- Front half of the carrying handle of a spa robot, fixed to its domed lid. The rear half stays on the body, and a latch there holds the lid shut by this part.
- Datum: wheel axis at mid-width; u rearward, y sideways, w up. The frame leans 30° with the body: on a level floor u climbs to the rear and w tips forward.
- Lid: dome surface as in the lid's data; two 2.9 mm screws from below at u 48.4, y ±66, on seats 10.6 mm across at w 117. Its two ears stand outside the handle's feet as far back as u 54, with their inner faces at y ±79 to 80.
- Rear half: meets along a line through (u, w) = (82, 144), (71.5, 132), (68.3, 119), (67.6, 109.5), (58, 104); outside half width 89.5 at u 58, crown at w 143.5 at u 84.
- Latch: hook 28.8 mm wide, in a pocket of the rear half 29.6 mm wide with its floor at w 133.1. Its underside rises from (79.8, 141.8) to (82.5, 143.3), and it swings rearward about (85.4, 135.6) when pushed.
- Closing the lid must push the latch open.
- Fingers pass under the crown.
- Load: 44 N upward. Sun and treated water.
- 30,000 a year.

Both halves should look and feel like one handle, so this one continues the rear half's outline and stops 0.2 mm short of it. I mould it in ASA, which keeps its colour in the sun, as a shell with 2.6 mm walls that opens downward and toward the rear half. Two posts inside take the screws, so none shows.

A tongue 24.8 mm wide reaches under the latch. Its upper face slopes like the hook's. Its rear face leans 22° from the w axis and rocks the latch back as the lid goes down.

If a hand lifts by this half alone, 44 N bend the 2.8 mm web ahead of the tongue. With a lever of about 3 mm that makes some 5 MPa, little for ASA.

An arch 86 mm wide near its top and 114 mm lower down gives the fingers room. The sole follows the dome with 0.2 mm of gap, so the load goes through the screw seats.

The part in CadQuery (millimetres):

```python
"""Lid handle. The front half of the carrying handle: it stands on the dome, and its tongue lies under the latch."""

import math
import cadquery as cq

ON = "on"  # third word of a point that a smooth curve runs through; a number there rounds a corner
TILT = 30
WALL = 2.6
DRAFT = 0.7
GAP = 0.2
PILOT_D = 2.3
BOSS_D = 6.6
WHEEL_R = 50
LID_WALL = 3
DOME = [(-149, 56, 1.9), (-151, 89, 1.7), (-147, 120, 1.6), (-131, 153, 1.6), (-104, 178, 1.7), (-69, 193, 1.9), (-31, 191, 2.1), (1, 174, 2.2), (22, 154, 2.2)]  # centre line and fullness
DOME_POLE, DOME_HALF, DOME_SPAN = (-50, 85), 118, 88
BACK_WALL = [(-150, 68), (-112, 79, ON), (-80, 84, ON), (-25, 87, ON), (25, 86.5, ON), (60, 84.5, ON), (110, 79)]  # the floor of the side recess at w = 55, as u and y
BACK_LEAN = 2.6
HOOP_SCREW, HOOP_PAD, HOOP_SOLE = (48.4, 66), 117, 104.4
HOOP, HOOP_FOOT = [(16, 156.5, 91, 2.6), (58, 151, 89.5, 3.1), (84, 143.5, 84.5, 3.1), (103, 138.5, 75.5, 2.1)], 55
HOOP_SEAM = [(86, 160), (82, 144), (71.5, 132, 25), (68.3, 119, 30), (67.6, 109.5, 3), (58, 104), (58, 69)]  # u, w
HOOP_FRONT = [(57.5, 0), (55, 28, ON), (46, 55, ON), (33, 73, ON), (18, 86)]  # u, y
LATCH_HALF = 14.4
CATCH = [(79.3, 141.35), (82.2, 143)]  # the tongue's face, as u and w; a pull on it passes just behind the latch's pivot, and so draws the latch shut
TONGUE_RAMP = [(80, 137.2), (CATCH[1][0] - 0.05, 142.4)]  # the lead-in that rocks the latch back as the lid is pressed down


def tan(degrees):
    return math.tan(math.radians(degrees))


def polar(r, degrees, centre=(0, 0)):
    return centre[0] + r * math.cos(math.radians(degrees)), centre[1] + r * math.sin(math.radians(degrees))


def tilted(x, z):
    """A point of the floor frame (x to the rear from the wheel axis, z up from the floor), in which the dome is given, as u and w."""
    return polar(math.hypot(x, z - WHEEL_R), math.degrees(math.atan2(z - WHEEL_R, x)) - TILT)


def symmetric(half, across=1):
    """A closed outline from its half; a point on the centre line stands once, and a smooth curve runs on through it."""
    other = [(p[0], -p[1], *p[2:]) if across else (-p[0], p[1], *p[2:]) for p in reversed(half) if p[across]]
    beside = {0: half[1], len(half) - 1: half[-2]}
    points = [(*p, ON) if len(p) == 2 and not p[across] and ON in beside[k] else p for k, p in enumerate(half)] + other
    first = next(k for k, p in enumerate(points) if ON not in p)
    return points[first:] + points[:first]


def grown(points, by):
    """The points of a closed outline, moved outward."""
    flat = [cq.Vector(*p[:2]) for p in points]
    hand = math.copysign(1, sum(a.cross(b).z for a, b in zip(flat, flat[1:] + flat[:1])))
    out = []
    for k, p in enumerate(points):
        a, b = (flat[k] - flat[k - 1]).normalized(), (flat[(k + 1) % len(flat)] - flat[k]).normalized()
        normal = cq.Vector(a.y + b.y, -a.x - b.x) * hand
        q = flat[k] + (normal.normalized() if ON in p else normal * (1 / (1 + a.dot(b)))) * by
        rounding = p[2:] if len(p) < 3 or p[2] in (ON, 0) else [max(p[2] + by * math.copysign(1, a.cross(b).z * hand), 0.3)]
        out.append((q.x, q.y, *rounding))
    return out


def outline(points, grow=0.0, plane="XY", offset=0.0):
    """A closed wire of lines, rounded corners and smooth curves."""
    points = grown(points, grow) if grow else points
    flat = [cq.Vector(*p[:2]) for p in points]
    path, run = cq.Workplane(plane).workplane(offset=offset), []
    for k in range(len(points) + 1):
        p, here = points[k % len(points)], flat[k % len(points)]
        if ON in p:
            run.append(here)
            continue
        come = go = here
        rounded = len(p) > 2 and p[2] > 0
        if rounded:
            a, b = (flat[k - 1] - here).normalized(), (flat[(k + 1) % len(flat)] - here).normalized()
            half = a.getAngle(b) / 2
            come, go = (here + d * (p[2] / math.tan(half)) for d in (a, b))
            middle = here + (a + b).normalized() * (p[2] / math.sin(half) - p[2])
        if len(run) > 1:
            path = path.spline([*run, come])
        elif run:
            path = path.lineTo(come.x, come.y)
        else:
            path = path.moveTo(come.x, come.y)
        if rounded and k < len(points):
            path = path.threePointArc(middle, go)
        run = [go]
    return path.close()


def prism(points, start, end, draft=0.0, grow=0.0, plane="XY"):
    """An outline drawn at start and carried to end, narrowing by the draft."""
    first = outline(points, grow, plane, start)
    if not draft:
        return first.extrude(end - start)
    last = outline(points, grow - abs(end - start) * tan(draft), plane, end)
    return cq.Workplane(obj=cq.Solid.makeLoft([first.val(), last.val()], True))


def across(points, y0, y1, grow=0.0):
    """A side outline carried from y0 to y1."""
    return prism(points, -y0, -y1, grow=grow, plane="XZ")


def oblong(x0, x1, y0, y1):
    return [(x0, y0), (x1, y0), (x1, y1), (x0, y1)]


def block(x0, x1, y0, y1, z0, z1):
    return cq.Workplane("XY").box(x1 - x0, y1 - y0, z1 - z0, centered=False).translate((x0, y0, z0))


def peg(d, start, end, draft=DRAFT):
    """A round boss or core pin, d across at its start."""
    way = cq.Vector(*end) - cq.Vector(*start)
    return cq.Workplane(obj=cq.Solid.makeCone(d / 2, d / 2 - way.Length * tan(draft), way.Length, cq.Vector(*start), way))


def pilot(mouth, depth):
    """The cored hole for a thread-forming screw, with its lead-in."""
    profile = [(0, -0.5), (PILOT_D / 2 + 0.4, -0.5), (PILOT_D / 2 + 0.4, 0), (PILOT_D / 2, 0.5), (PILOT_D / 2 - depth * tan(0.55), depth), (0, depth)]
    return cq.Workplane("XZ", origin=mouth).polyline(profile).close().revolve(360, (0, 0, 0), (0, 1, 0))


def pair(shape):
    """A feature and its image on the other side."""
    return shape.mirror("XZ", union=True)


def dome(inset=0.0):
    """All that lies under the dome, or under a skin that far inside it."""
    def spot(k, y):
        x, z, n = DOME[k]
        size = (1 - (abs(y) / DOME_HALF) ** n) ** (1 / n)
        u, w = tilted(DOME_POLE[0] + (x - DOME_POLE[0]) * size, DOME_POLE[1] + (z - DOME_POLE[1]) * size)
        return cq.Vector(u, y, w)
    grid = []
    for k in range(len(DOME)):
        grid.append([])
        for y in (DOME_SPAN * j / 4 for j in range(-4, 5)):
            normal = (spot(min(k + 1, len(DOME) - 1), y) - spot(max(k - 1, 0), y)).cross(spot(k, y + 1) - spot(k, y - 1)).normalized()
            grid[-1].append(spot(k, y) - normal * inset)
    skin = cq.Face.makeSplineApprox(grid, tol=0.02, minDeg=3, maxDeg=5)
    return cq.Workplane(obj=cq.Solid.extrudeLinear(skin, cq.Vector(0, 0, -170)))


def between_recesses(grow=0.0):
    return prism(symmetric(BACK_WALL), -20, 190, BACK_LEAN, grow + 75 * tan(BACK_LEAN))


def hoop(inset=0.0):
    def section(u, crown, foot, n):
        arch = [(c ** (2 / n) * (foot - inset), HOOP_FOOT + s ** (2 / n) * (crown - inset - HOOP_FOOT), ON) for c, s in (polar(1, turn) for turn in (82, 68, 52, 36, 20, 8))]
        return outline(symmetric([(0, crown - inset), *arch, (foot - inset, HOOP_FOOT)], 0), plane="YZ", offset=u).val()
    return cq.Workplane(obj=cq.Solid.makeLoft([section(*row) for row in HOOP]))


def ahead_of_seam(grow=0.0):
    return across([*HOOP_SEAM, (58, 40), (0, 40), (0, 170), (86, 170)], -110, 110, grow)


def behind_hoop_front(inset=0.0):
    return prism(symmetric([*HOOP_FRONT, (18, 100), (120, 100)]), 60, 170, 2, 3 - inset)


def grip_arch():
    return prism(symmetric([(0, 143), (44, 137, 25), (57, 118, 20), (58, 50)], 0), 10, 62, plane="YZ")


def on_dome():
    return dome(-GAP).intersect(block(0, 57, -100, 100, 0, 200))


def latch_notch():
    return prism(oblong(CATCH[0][0] - 0.1, 90, -LATCH_HALF - 0.6, LATCH_HALF + 0.6), 138, 150, -1)


def hoop_hem():
    # the foot of the handle is blunt where it runs out beside the lid's ear
    return across([(20, 95), (20, 116.4), (57, 122.6), (57, 95)], 73, 100)


posts = pair(peg(BOSS_D, (*HOOP_SCREW, HOOP_PAD), (*HOOP_SCREW, 150), -DRAFT))
tongue = across([(76.4, 144.4), (76.6, TONGUE_RAMP[0][1]), *TONGUE_RAMP, *CATCH[::-1], (CATCH[0][0] - 0.1, 144.4)], 2 - LATCH_HALF, LATCH_HALF - 2)

handle = (
    hoop()
    .intersect(behind_hoop_front())
    .cut(hoop(WALL).intersect(behind_hoop_front(WALL)).cut(posts))
    .cut(grip_arch())
    .intersect(ahead_of_seam(-GAP))
    .cut(on_dome())
    .cut(block(0, 100, -100, 100, 40, HOOP_SOLE))
    .cut(block(0, 57, -100, 100, 90, 160).cut(between_recesses(-LID_WALL - 1.7)))
    .cut(pair(hoop_hem()))
    .cut(pair(peg(11.2, (*HOOP_SCREW, HOOP_PAD), (*HOOP_SCREW, 95), -DRAFT)))
    .cut(pair(pilot((*HOOP_SCREW, HOOP_PAD), 14.6)))
    .cut(latch_notch())
    .union(tongue)
)

result = handle
```
